- Closes the end of a drone's arm and shows the light of the lamp inside it, in green.
- Datum: end of the arm tube, on its axis; z outward.
- Tube: 50 mm outside diameter.
- Neighbouring cover plate: its face is at z −13.1, and nothing may pass it.
- Lamp: six LEDs on a 12 mm radius, standing out to z +6.
- M3 screws enter the lamp from two opposite sides, through the tube, at z −7.
- This is the outermost point of the arm, so it takes knocks from branches and van doors.
- Sun, rain and pesticide spray.
- Needed: 800 a year.

Knocks and light together point to polycarbonate, coloured green in the pellet. The grade must be UV-stabilised, or the sun turns it yellow and brittle. Spray is its weak spot: solvents in some pesticides crack polycarbonate where it is stressed, here round the screws. So the lens is rinsed with water after spraying, and replaced when fine cracks show there. At 800 a year a simple mould pays.

The lens is a domed cup 32 mm long with a 2.4 mm wall. It slips 13 mm over the tube with about 0.3 mm of room at its mouth, and its inside end stands more than 10 mm clear of the LEDs. The sides taper by 0.7°, so it leaves the mould, and a 14 mm radius rounds the dome where it meets branches.

Ten ribs, 2.4 mm wide and 1 mm high, stiffen the side and die away over the dome round a plain eye of about 32 mm. They are spaced so that both screws fall between ribs, where the heads find a smooth seat. The two 3.4 mm holes are drilled afterwards, which saves side cores in the mould.

CAD program (OpenSCAD, mm):

```openscad
// Lamp lens. z = 0 is its mouth, 13 mm inboard of the tube's end; z runs outward.

$fn = 180;
eps = 0.01;

ROTOR_R = 970;
TIP_R = 1075;
CLEAR_3 = 3.4;
LENS_FROM = 73;
LENS_D = 55;
LENS_WALL = 2.4;
LENS_DOME = 14;
LENS_SCREW_X = 79;
// rib: width, height; the ribs start at the eye's 24, but only break the dome's surface at about 32
LENS_RIBS = 10;
LENS_RIB = [2.4, 1];
LENS_EYE_D = 24;
LENS_TAPER = 0.7;

LENS_L = TIP_R - ROTOR_R - LENS_FROM;

// A tapered plug of radius r at z = 0, its top edge rounded; below lengthens it under z = 0.
module dome(r, length, round_r, below = 0) {
    slope = tan(LENS_TAPER);
    z = length - round_r;
    x = r - z * slope - round_r / cos(LENS_TAPER);
    steps = ceil($fn / 4);
    rotate_extrude()
        polygon(concat(
            [[0, -below], [r + below * slope, -below]],
            [for (i = [0 : steps])
                let (a = LENS_TAPER + (90 - LENS_TAPER) * i / steps)
                [x + round_r * cos(a), z + round_r * sin(a)]],
            [[0, length]]
        ));
}

module lens_body(wall = 0, below = 0) {
    dome(LENS_D / 2 + 0.2 - wall, LENS_L - wall, LENS_DOME - wall, below);
}

// Ribs run along its side, and die away over the dome round a plain eye.
module ribbed_lens() {
    width = LENS_RIB[0];
    high = LENS_RIB[1];
    r = LENS_D / 2 + 0.2;
    draft = 2 * LENS_L * tan(LENS_TAPER);

    intersection() {
        dome(r + high, LENS_L - 0.2, LENS_DOME - high);
        for (i = [0 : LENS_RIBS - 1])
            rotate([0, 0, (i + 0.5) * 360 / LENS_RIBS])
                translate([LENS_EYE_D / 2 + r / 2, 0, 0])
                    linear_extrude(height = LENS_L, scale = [1 - draft / r, 1 - draft / width])
                        square([r, width], center = true);
    }
    lens_body();
}

difference() {
    ribbed_lens();
    lens_body(LENS_WALL, eps);
    translate([-LENS_D, 0, LENS_SCREW_X - LENS_FROM])
        rotate([0, 90, 0])
            cylinder(d = CLEAR_3, h = 2 * LENS_D);
}
```
